Two folding blades must be carried on a drone motor's flat, rotating top. Heights are from that top, positions from the shaft's axis.

- An 8 mm shaft end stands 5.5 mm up in the centre.
- The motor has M4 threads 9.5 mm either side of the axis, in line with the blade pivots. Their screws have 7 mm heads, 4 mm high.
- Each blade pivots 30 mm out on a 10 mm steel bush, pressed in from below. Blade roots are rounded to 14 mm radius about the pivot.
- A cover plate above holds the bushes' upper ends. It must sit 8.3 mm above the face that the blades' washers run on, and flat on this part.
- Blades fold up to 102 degrees each way and need a stop.
- At 4,900 rpm each blade pulls 1.7 kN. Torque reaches 3 N m and lift 95 N.
- 1,200 a year, outdoors.

The holes must agree with one another or the propeller runs out of balance. I therefore mill the part from 6061-T6 flat bar with every hole made in one set-up, then face the back and anodise it.

The base is a 5 mm thick bar, 80 mm long, 28 mm wide at the middle and 20 mm at the ends. Beside a bush 10 x 5 = 50 mm² remains. The blade pulls about midway between the base and the cover plate, so each takes about half, and that section sees 850 / 50 = 17 MPa. The base can't do it alone: 1,700 N acting 6.25 mm above its middle would add 10,625 / (10 x 5² / 6) = 255 MPa of bending to 34 MPa of tension. That makes 289 MPa, and 6061-T6 yields at about 275 MPa. The propeller must never turn without its cover plate.

A central block of 30 x 20 mm stands 8.3 mm higher and sets the cover plate's height. Its ends clear the blade roots by 1 mm, and its 8 mm corners stop the folded blades.

The two M4 screws carry the torque, 3 / 0.019 = 158 N each. Their heads sit in wells 4.5 mm deep, below the cover plate. The bore is reamed to 8.1 mm to centre on the shaft.

The part in build123d (millimetres):

```python
"""Propeller hub. The motor's top, on which it stands, is at z = 41.5; the blade pivots lie along x."""

import math
from collections import namedtuple
from build123d import *

def sin(degrees):
    return math.sin(math.radians(degrees))


def cos(degrees):
    return math.cos(math.radians(degrees))


def tan(degrees):
    return math.tan(math.radians(degrees))


def polar(radius, degrees):
    return radius * cos(degrees), radius * sin(degrees)


PITCH = {3: 0.5, 4: 0.7, 5: 0.8, 8: 1}
CLEAR = {3: 3.4, 4: 4.5, 5: 5.5}
Drill = namedtuple("Drill", "at along d depth tap blind ream sink", defaults=(False, False, False, 0))
X = Vector(1, 0, 0)
Z = Vector(0, 0, 1)
BELL_BOSS = 41.5
SHAFT_END_D = 8
PIVOT_R = 30
ROOT_T = 6.5
WASHER_T = 0.5
HUB_PLATE_T = 5
HUB_END_R = 10
HUB_W = 28
HUB_SCREW_X, HUB_SCREW_WELL = 9.5, (7.5, 4.5)  # two screws sunk under the top plate carry the torque
BUSH_D = 10
BLADE_SPRING_ROOM = 0.8
HUB_BLOCK = (30, 20)
HUB_BLOCK_R = 8
ROOT_Z = BELL_BOSS + HUB_PLATE_T + WASHER_T
TOP_PLATE_Z = ROOT_Z + ROOT_T + WASHER_T + BLADE_SPRING_ROOM


def section(points):
    """Half the section of a round piece, from (radius, height) points."""
    with BuildSketch(Plane.XZ) as half:
        Polygon(*points, align=None)
    return half.sketch


def drill(holes):
    """Cuts holes in the piece being built. A tapped one has its major diameter; if blind, its core runs three pitches deeper."""
    for hole in holes:
        r = hole.d / 2
        points = [(0, -1), (r, -1), (r, hole.depth), (0, hole.depth)]
        if hole.blind:
            core, end = (r - PITCH[hole.d] / 2, hole.depth + 3 * PITCH[hole.d]) if hole.tap else (r, hole.depth)
            points[3:] = [(core, hole.depth), (core, end)][:2 * hole.tap] + [(0, end + core * tan(31))]
        if hole.sink:
            points[1:2] = [(hole.sink / 2 + 1, -1), (r, hole.sink / 2 - r)]
        with BuildPart() as cutter:
            revolve(section(points), Axis.Z)
        add(Plane(hole.at, z_dir=hole.along) * cutter.part, mode=Mode.SUBTRACT)


def hub_plan():
    lean = math.degrees(math.acos((HUB_W / 2 - HUB_END_R) / PIVOT_R))
    wide, narrow = polar(HUB_W / 2, lean), Vector(polar(HUB_END_R, lean)) + X * PIVOT_R
    half = [(narrow.X, narrow.Y), wide, (-wide[0], wide[1]), (-narrow.X, narrow.Y)]
    with BuildSketch() as plan:
        Polygon(*half, *[(-x, -y) for x, y in half], align=None)
        Circle(HUB_W / 2)
        with Locations((PIVOT_R, 0), (-PIVOT_R, 0)):
            Circle(HUB_END_R)
    return plan.sketch


HUB_SCREW_WELLS = [Drill((x, 0, TOP_PLATE_Z), -Z, *HUB_SCREW_WELL) for x in (-HUB_SCREW_X, HUB_SCREW_X)]
PROP_HUB_HOLES = ([Drill(well.at, -Z, CLEAR[4], TOP_PLATE_Z - BELL_BOSS + 1) for well in HUB_SCREW_WELLS]
                  + [Drill((x, 0, BELL_BOSS + HUB_PLATE_T), -Z, BUSH_D - 0.03, HUB_PLATE_T + 1, ream=True) for x in (-PIVOT_R, PIVOT_R)]
                  + [Drill((0, 0, TOP_PLATE_Z), -Z, SHAFT_END_D + 0.1, TOP_PLATE_Z - BELL_BOSS + 1, ream=True)])

with BuildPart() as hub:
    extrude(Plane.XY.offset(BELL_BOSS) * hub_plan(), HUB_PLATE_T)
    with BuildSketch(Plane.XY.offset(BELL_BOSS + HUB_PLATE_T)):  # its corners stop the folded blades
        RectangleRounded(*HUB_BLOCK, HUB_BLOCK_R)
    extrude(amount=TOP_PLATE_Z - BELL_BOSS - HUB_PLATE_T)
    drill(PROP_HUB_HOLES + HUB_SCREW_WELLS)

result = hub.part
```
